Needed: the rear half of a toy robot's left hand, a fixed open claw with two fingers and a thumb. It grips nothing. Datum: wrist axis along z, z 0 at the forearm's end, seam at y 0, this half toward +y, body toward -x.

- The forearm closes round the wrist from both sides. It has an 8.7 mm bore through an end wall at z 0 to 1.5, with open room above.
- An O-ring, 7 x 1 mm, rubs in that bore at z 0.75. The hand turns all round and holds its place.
- The front half has a 4.4 mm boss along y at x 3.6, z -6.4, reaching 0.7 mm past the seam, for a 2.3 x 6 mm screw from behind. It also has a 2.2 mm hole, 4.5 mm deep, at x 4, z -15.8.
- With the palm inward, the leg limits the hand to 10.5 mm toward the body.
- A child pulls with 70 N, along the arm or sideways at z -4.
- Yearly need: 100,000.

Half of the wrist is moulded onto the palm, so the screw that closes the hand also completes the joint. The stub is 8.5 mm across, with a groove down to 7 mm that squeezes the ring by 0.15 mm in its bore. Above the forearm's wall it widens to an 11.2 mm flange, which cannot pass the 8.7 mm bore.

The wrist has a 4.8 mm hollow, which keeps its section thin enough to mould without sinks. At the groove a pull along the seam gives about 13 MPa (70 N x 4.75 mm over 26 mm³), under polypropylene's 30; across the seam the halves can slide, so that is to be tested.

The palm is 7 mm deep and cored out from the seam. The core runs on into the fingertips to x -7, which leaves walls of about 2 mm at the seam. If it ended at x -2.4, they would be solid beyond, 5 to 6 mm thick and 6.5 mm deep, against a 2 mm floor in the palm, and would sink. The screw sits in a well that takes the front half's boss, and a 2 mm pin near the fingers stops the halves from turning on it. Fingers and palm have rounded edges. Only a thin part of the thumb, 1.4 mm deep, lies in this half.

The model, in build123d:

```python
"""Left hand back."""

import functools
import math
from build123d import *

X, Y, Z = Vector(1, 0, 0), Vector(0, 1, 0), Vector(0, 0, 1)
FACE = (X, Z, Y)
FRONT = INNER = LOWER = -1
BACK = OUTER = UPPER = 1
WALL, DRAFT, RIB_DRAFT, PLAY = 1.5, 1.5, 0.6, 0.1
STUB_RING = 13
WRIST_RING = 7
CORD = 1
SQUEEZE = 0.15
STUB_R, WRIST_R = (ring / 2 + CORD - SQUEEZE - PLAY for ring in (STUB_RING, WRIST_RING))
CLEAR_D = 2.5
BOSS_D = 4.4
WELL_D = 4.9
TUBE_D = 7.2
SPIGOT, SEAT = 0.7, 1.3  # a boss enters its well's end so far; the floor under a screw's head
WRIST_FLANGE_R, WRIST_BORE_D = 5.6, 4.8
PALM = [(-5.4, -0.3, 2), (8.2, -0.3, 2), (9.5, -10.8, 2), (-0.4, -11.8, 2), (-6.6, -7, 2)]
FINGERS = [(0.6, -8, 1.6), (9, -8, 1.6), (8.8, -17, 6), (0.2, -24.2, 6), (-8.8, -24.8, 1.6), (-9.3, -20, 1.6), (-3, -17.5, 2), (0, -12.2, 2)]
THUMB = [(-5.6, -4.6, 1), (-1.6, -9.6, 1), (-6.2, -15.8, 2.2), (-9.4, -12.6, 2.2)]
KNUCKLES = ((8, -17.4), (0.6, -23.9), (-7.9, -8.6))  # creases across the fingers and the thumb
HAND_HALF, HAND_SCREW, HAND_PIN = 7, (3.6, 0, -6.4), (4, 0, -15.8)


def slope(degrees):
    return math.tan(math.radians(degrees))


def spot(axes, a, b, c):
    return axes[0] * a + axes[1] * b + axes[2] * c


def outline(axes, corners, level, inset=0.0):
    """A polygon with rounded corners (u, v, radius), drawn so much further in."""
    points = [Vector(u, v) for u, v, _ in corners]
    turn = math.copysign(1, sum(a.cross(b).Z for a, b in zip(points, points[1:] + points[:1])))
    ways = [((p - points[k - 1]).normalized(), (points[(k + 1) % len(points)] - p).normalized()) for k, p in enumerate(points)]
    points = [p + Z.cross(a + b) * (turn * inset / (1 + a.dot(b))) for p, (a, b) in zip(points, ways)]
    bends = [math.atan2(a.cross(b).Z, a.dot(b)) for a, b in ways]
    legs = [r and max(r - inset * math.copysign(1, bend * turn), 0.2) * math.tan(abs(bend) / 2) for (_, _, r), bend in zip(corners, bends)]
    fits = [min(1, 0.98 * (p - points[k - 1]).length / (legs[k] + legs[k - 1] or 1e-9)) for k, p in enumerate(points)]
    path = []
    for k, (p, (a, b)) in enumerate(zip(points, ways)):
        leg = legs[k] * min(fits[k], fits[(k + 1) % len(points)])
        flat = [p - a * leg, p + (b - a).normalized() * (leg * math.tan(abs(bends[k]) / 4)), p + b * leg] if leg else [p]
        path.append([spot(axes, q.X, q.Y, level) for q in flat])
    edges = []
    for here, then in zip(path, path[1:] + path[:1]):
        edges += [Edge.make_three_point_arc(*here)] if len(here) > 1 else []
        edges.append(Edge.make_line(here[-1], then[0]))
    return Wire(edges)


def prism(axes, corners, start, end, draft=DRAFT, inset=0.0, edge=0.0):
    """An outline drawn out from start to end, narrowing by its draft, with the far edge rounded."""
    solid = Solid.make_loft([outline(axes, corners, start, inset), outline(axes, corners, end, inset + abs(end - start) * slope(draft))], ruled=True)
    if edge > 0:
        solid = solid.fillet(edge, solid.faces().sort_by(lambda f: abs(f.center().dot(axes[2]) - end))[0].edges())
    return solid


def turned(at, way, *profile):
    """A solid of revolution from its (radius, distance) pairs along the way."""
    at, out = Vector(at), way.cross(Vector(3, 5, 7)).normalized()
    points = [at + out * r + way * s for r, s in ((0, profile[0][1]), *profile, (0, profile[-1][1]))]
    return Solid.revolve(Face(Wire.make_polygon(points)), 360, Axis(at, way))


def peg(at, way, d, start, end, draft=RIB_DRAFT):
    """A round post or hole that is d across at its end and widens toward its start."""
    return turned(at, way, (d / 2 + abs(end - start) * slope(draft), start), (d / 2, end))


def beyond(way, level):
    """All that lies further along the way than level."""
    return Solid.make_box(600, 600, 300, Plane(Plane(way * level, z_dir=way).from_local_coords((-300, -300, 0)), z_dir=way))


def tube(at, way, length=30):
    return peg(at, way, TUBE_D, length, 0)


def well(at, way, length=30):
    socket, seat = BOSS_D / 2 + 0.05, SPIGOT + SEAT
    return turned(at, way, (socket + 0.2, -0.05), (socket, 0.2), (socket, SPIGOT), (CLEAR_D / 2, SPIGOT), (CLEAR_D / 2, seat), (WELL_D / 2, seat), (WELL_D / 2 + length * slope(RIB_DRAFT), length))


def dowel(at, way, d=2, length=3):
    return turned(at, way, (d / 2, -1), (d / 2, length - 0.4), (d / 2 - 0.3, length))


def ring_groove(r, ring, at):
    """The part of a stub's profile that holds an O-ring."""
    return (r, at - 0.7 * CORD), (ring / 2, at - 0.64 * CORD), (ring / 2, at + 0.64 * CORD), (r, at + 0.7 * CORD)


def wrist_hollow():
    return peg((0, 0, 0), Z, WRIST_BORE_D, -2.5, WALL + 3, 0)


def hand_room(side, more=0.0):
    """The core from the seam; it runs on into the fingertips, so that they don't sink."""
    room = [(-3.6, -1.9, 0.6), (6.6, -1.9, 0.6), (7.2, -11, 2), (6.6, -15.8, 4), (-0.6, -21.8, 3), (-7, -22.6, 0.6), (-7, -21.2, 0.6), (-1.6, -19.1, 2), (2, -13, 2), (0.6, -10, 1), (-4.4, -6.4, 1)]
    return prism(FACE, room, -side, side * (HAND_HALF - 2 + more), 1, -more)


def hand_shell(side, inside):
    """Half a claw: palm, two fingers and half the wrist; most of the thumb lies in the front half."""
    with BuildPart() as shell:
        add(prism(FACE, PALM, 0, side * HAND_HALF, 3, edge=1.4))
        add(prism(FACE, FINGERS, 0, side * HAND_HALF / 2, 3, edge=0.7))
        add(prism(FACE, FINGERS, 0, side * (HAND_HALF - 0.5), 2, 0.7, edge=0.4))
        add(prism(FACE, THUMB, 0, -HAND_HALF + 0.9 if side == FRONT else 1.4, 3, edge=0.6))
        add([peg((x, 0, z), Y * side, 1.6, HAND_HALF + 1, -1, 3) for x, z in KNUCKLES], mode=Mode.SUBTRACT)
        add(turned((0, 0, 0), Z, (WRIST_R, -1), *ring_groove(WRIST_R, WRIST_RING, WALL / 2), (WRIST_R, WALL + 0.35), (WRIST_FLANGE_R, WALL + 0.45), (WRIST_FLANGE_R, WALL + 1.8), (1, WALL + 2)) - beyond(Y * -side, 0))
        add(hand_room(side).cut(peg(HAND_PIN, Y * side, 3.8, 9, -1), inside), mode=Mode.SUBTRACT)
        add(wrist_hollow(), mode=Mode.SUBTRACT)
    return shell.part


@functools.cache
def make_left_hand_back():
    with BuildPart() as hand:
        add(hand_shell(BACK, tube(HAND_SCREW, Y)))
        add(dowel(HAND_PIN, -Y, 2, 3.6))
        add(well(HAND_SCREW, Y), mode=Mode.SUBTRACT)
    return hand.part


result = make_left_hand_back()
```
